- Fixed half of a drone arm's hinge. 1,800 a year; soaked outdoors.
- Datum: midway between the frame's plates, at the cover's face, x outward, z up, mm.
- Between two plates 40 apart: M4 from both, x -36 and -14, y ±13; cover screw M4 from above at x -25.
- Pin Ø6 at x 50, z -10, in two bushes, Ø8 outside, with 1 mm flanges. The arm's sleeve straddles them with a 20.1 slot.
- Open, the arm rises 3°, its axis passing 12 above the pin. Its tail rests on the block from x 17 toward the pin, 8 above that axis. Folded, it hangs plumb, stopped by a slot end 7 from the pin.
- Lock insert M8×1, 22 out along the arm.
- Rotor lifts 118 N, 397 beyond the pin.
- Two power wires and a signal pair pass through, with a grommet for a 14 bore.
- An antenna clamp grips Ø36 between x 0 and 12.

Lift puts 118 N × 397 mm = 47 N m on this block. A tongue 18 mm wide takes it: with two 1 mm flanges it fills the 20.1 mm slot with 0.1 mm to spare. Its top is cut at 3°, so the arm's tail lies flat on it and lift holds the joint shut. The tongue is weakest just past this seat, where the wires' way cuts in: the pin's 2 kN, 15 mm away, bends it with roughly 80 MPa, well below the yield of 6061-T6. The underside lies 7 mm below the pin and stops the folded arm.

The wires take an 11 mm way that passes under the lock and then rises 10° over the knuckle. Behind it a pocket opens only toward the dry bay. It leaves 6 mm above and below for the M4 threads, and 2 mm at the sides.

The lock's threaded hole breaks 2.7 mm into the way, where a raw edge would chafe through the power wires as the arm folds: it is rounded by 0.5 mm after tapping. A rise of 9° would leave only 0.4 mm between the way and the bushes' bore, on the side that the pin presses; 10° leaves 1 mm. The way also slopes down to the grommet, where water would stand some 7 mm deep: a 3 mm drain from below, its inner edge rounded too, leaves less than 1 mm. It lies at x 18, clear of the antenna clamp. Lift stretches the underside there by roughly 30 MPa, and threefold at the drain's edge, which is still only a third of the yield.

Crossed bores, a slanted seat and a close bore for the bushes call for milling from solid. Inside corners are rounded for the cutter, and anodising is masked at the fits.

The model, in FreeCAD:

```python
"""Hinge block. The sleeve rides on the tongue. Lift presses its forked tail on the tongue's seat, and the lock screw clamps it there against the arm's weight."""

import FreeCAD as App
import Part
from FreeCAD import Vector
from math import cos, radians, sin, tan

GAP = 40
DIHEDRAL = 3  # alike on all six arms
COVER_SCREW_X = -25
BLOCK_W, BLOCK_BACK, BLOCK_FRONT, NOSE_END = 36, -45, 0, 12
BLOCK_SCREWS = [(x, y) for x in (-36, -14) for y in (-13, 13)]
BLOCK_POCKET, POCKET_FLOOR = (32, 28, 7), -4  # open toward the bay only
TONGUE_W, SEAT_END, TONGUE_STEP, KNUCKLE_R, HEEL = 18, 33, 35, 6.5, 7  # the heel is the distance from the pin to both faces of the folded stop
PIN_X = 50
PIN_Z = -10
PIN_DROP = 12
BUSH_D = 8
SLEEVE_D = 36
SADDLE_ROOF = 8
BUNG_L = 8
WAY_D, WAY_Z, WAY_RISE, BLOCK_BUNG_D = 11, -6, 10, 14  # the leads pass under the lock and rise over the knuckle, 1 mm clear of the bushes' bore
WAY_EDGE, DRAIN_D, DRAIN_X = 0.5, 3, 18  # the round where the lock's hole and the drain meet the way; the drain lies clear of the antenna clamp
LOCK_X = 22
INSERT_D = 8


def swung(x, z, angle):
    """A point of the side view turned about the origin."""
    c, s = cos(radians(angle)), sin(radians(angle))
    return Vector(x * c - z * s, 0, x * s + z * c)


def rod(d, at, along, length):
    return Part.makeCylinder(d / 2, length, at, along)


X, Y, Z = Vector(1, 0, 0), Vector(0, 1, 0), Vector(0, 0, 1)


def raised(x, z):
    """A point of the open arm in the hinge block's side view."""
    return Vector(PIN_X, 0, PIN_Z) + swung(x - PIN_X, z + PIN_DROP, DIHEDRAL)


ARM_DOWN = swung(0, -1, DIHEDRAL)
INSERT_AT, INSERT_THREAD = raised(LOCK_X, SADDLE_ROOF), 10
WAY_BEND, WAY_OUT = Vector(NOSE_END, 0, WAY_Z), swung(1, 0, WAY_RISE)

top, low, end, brow = GAP / 2, PIN_Z - HEEL, PIN_X + KNUCKLE_R, PIN_Z + KNUCKLE_R
seat = raised(SEAT_END, SADDLE_ROOF)
roof = seat.z - (seat.x - NOSE_END) * tan(radians(DIHEDRAL))  # where the saddle meets the nose

side = [
    (-NOSE_END, -GAP), (NOSE_END, -GAP), (NOSE_END, low), (end, low), (end, brow),
    (TONGUE_STEP, brow), (seat.x, seat.z), (NOSE_END, roof), (NOSE_END, GAP), (-NOSE_END, GAP),
]
points = [Vector(x, -TONGUE_W / 2, z) for x, z in side]
block = Part.Face(Part.makePolygon(points + points[:1])).extrude(Y * TONGUE_W)
for corners, radius in (
    ([(end, low), (end, brow)], KNUCKLE_R),
    ([(TONGUE_STEP, brow)], 5.5),
    ([(NOSE_END, low)], 5.5),
    ([(NOSE_END, roof)], 2.2),
):
    edges = [e for e in block.Edges if any(e.CenterOfMass.distanceToPoint(Vector(x, 0, z)) < 0.01 for x, z in corners)]
    block = block.makeFillet(radius, edges)

# The nose and the tongue are turned to the sleeve's bore
nose = Part.makeBox(2 * NOSE_END, GAP, 2 * GAP, Vector(-NOSE_END, -GAP / 2, -GAP))
block = block.fuse(nose).removeSplitter()
block = block.common(rod(SLEEVE_D, Vector(BLOCK_FRONT, 0, 0), X, end + 1))
block = block.fuse(Part.makeBox(BLOCK_FRONT - BLOCK_BACK, BLOCK_W, GAP, Vector(BLOCK_BACK, -BLOCK_W / 2, -top)))

width, height, radius = BLOCK_POCKET
pocket = Part.makeBox(POCKET_FLOOR - BLOCK_BACK, width, height, Vector(BLOCK_BACK, -width / 2, -height / 2))
pocket = pocket.makeFillet(radius, [e for e in pocket.Edges if e.BoundBox.XLength > 1])
block = block.cut(pocket)

for hole in (
    rod(BLOCK_BUNG_D, Vector(POCKET_FLOOR, 0, WAY_Z), X, BUNG_L),
    rod(WAY_D, Vector(POCKET_FLOOR, 0, WAY_Z), X, NOSE_END + 1 - POCKET_FLOOR),
    rod(WAY_D, WAY_BEND, WAY_OUT, PIN_X).rotated(WAY_BEND, WAY_OUT, 120),  # turned, so that the cylinder's seam misses the edges that are rounded
    rod(BUSH_D, Vector(PIN_X, -TONGUE_W / 2, PIN_Z), Y, TONGUE_W),
    rod(INSERT_D, INSERT_AT - ARM_DOWN, ARM_DOWN, INSERT_THREAD + 1),
    rod(DRAIN_D, Vector(DRAIN_X, 0, -top), Z, top + WAY_Z),
):
    block = block.cut(hole)

# No raw edge against the wires, above or below
edges = []
for x, d, up in ((LOCK_X, INSERT_D, 1), (DRAIN_X, DRAIN_D, -1)):
    spot = Part.Vertex(Vector(x, d / 2, WAY_Z + up * WAY_D / 2))
    edges.append(min(block.Edges, key=lambda e: e.distToShape(spot)[0]))
block = block.makeFillet(WAY_EDGE, edges)

for x, y in BLOCK_SCREWS:
    block = block.cut(rod(4, Vector(x, y, top), -Z, GAP))
block = block.cut(rod(4, Vector(COVER_SCREW_X, 0, top), -Z, top))

result = block
Part.show(result)
```
